A hydraulic cylinder raises a slide plate. This part joins the cylinder's rod to the plate.

The datum is the centre of the rod's shoulder, slide down; z is up.
- Rod: 25 mm across below the shoulder. Above it an M16 stud stands 59 mm high, threaded from 30 mm upwards. Its lock nut is 19.6 mm high.
- Slide plate: vertical face 95 mm from the rod's axis, 25 mm thick, open for drilling and reached from behind.
- The rod pushes up with 19.6 kN at 100 bar.
- The slide rises 250 mm. A fixed plate then lies 65 mm above the shoulder.
- The cylinder's top is 8 mm below the shoulder.
- Cables and a sensor leave 35 mm free on each side of the axis.
- The rod must find its own line when tightened.
- Quantity: 40 a year.

The push acts 95 mm from the plate, so bending and the pull on the screws decide the shape. The bracket is an L milled from S355, 60 mm wide to fit between its neighbours.

The arm is 35 mm thick. That lets the nut reach full thread on the stud. A 20 mm radius leads into the heel, and the highest bending stress lies just within this radius: 19.6 kN × 43 mm / 13,400 mm³ = 63 N/mm².

The heel is 60 mm high, which leaves 5 mm under the fixed plate at full lift. It has four blind M12 threads, 32 × 36 mm apart, for screws from behind the slide plate. The bracket tries to turn about its top edge, so the lower pair carries most: 19.6 kN × 95 mm gives about 18 kN a screw, well inside the preload of a class 10.9 M12.

The rod's hole is 17.5 mm, so the 16 mm stud can settle sideways before the nut is tightened.

The model, in build123d:

```python
"""Lift bracket."""

import math
from build123d import *

UP = (0, 0, 1)
OUT = (1, 0, 0)
IN = (-1, 0, 0)
FAR = (0, 1, 0)
NEAR = (0, -1, 0)
STANDING = (Align.CENTER, Align.CENTER, Align.MIN)
G18, G38, G12, M22 = 9.728, 16.662, 20.955, 22
THREAD = {3: (0.5, 2.5), 4: (0.7, 3.3), 5: (0.8, 4.2), 6: (1, 5), 8: (1.25, 6.8), 10: (1.5, 8.5), 12: (1.75, 10.2), 16: (2, 14),
          G18: (0.907, 8.8), G38: (1.337, 15), G12: (1.814, 19), M22: (1.5, 20.5)}
CLEAR = {3: 3.4, 4: 4.5, 5: 5.5, 6: 6.6, 8: 9, 10: 11, 12: 13.5, 16: 17.5}  # ISO 273
SLIDE_X = 202
LIFT_AT = (107, 100)
BRACKET_T = 35
BRACKET_W = 60
BRACKET_H = 60
BRACKET_HEEL = 40
BRACKET_HOLES = [(y, z) for y in (-16, 16) for z in (12, 48)]


def aim(point, way, x=None):
    """A place whose z axis points along way."""
    return Plane(point, x_dir=x or (FAR if way[0] else OUT), z_dir=way).location


def post(points, way, d, length, mode=Mode.ADD):
    with Locations(*[aim(p, way) for p in points]):
        Cylinder(d / 2, length, align=STANDING, mode=mode)


def drill(points, way, d, depth):
    post(points, way, d, depth, Mode.SUBTRACT)


def tap(points, way, size, depth):
    """A blind thread, drilled three pitches deeper."""
    pitch, core = THREAD[size]
    drill(points, way, size, depth)
    drill(points, way, core, depth + math.ceil(3 * pitch))


def outline(plane, corners):
    """A sketch through corners (u, v), or (u, v, radius) where they are rounded."""
    with BuildSketch(plane) as sketch:
        Polygon(*[c[:2] for c in corners], align=None)
        for u, v, *radius in corners:
            if radius:
                fillet(sketch.vertices().sort_by_distance((u, v, 0))[0], radius[0])
    return sketch.sketch


def across_y(y):
    """Sketch plane with u = x, v = z; it extrudes toward -y."""
    return Plane.XZ.offset(-y)


back = SLIDE_X - LIFT_AT[0]
with BuildPart() as part:
    side = [(-25, 0), (back, 0), (back, BRACKET_H), (back - BRACKET_HEEL, BRACKET_H), (back - BRACKET_HEEL, BRACKET_T, 20), (-25, BRACKET_T)]
    extrude(outline(across_y(BRACKET_W / 2), side), BRACKET_W, dir=NEAR)
    drill([(0, 0, 0)], UP, CLEAR[16], BRACKET_T)
    tap([(back, *p) for p in BRACKET_HOLES], IN, 12, 25)

result = part.part
```
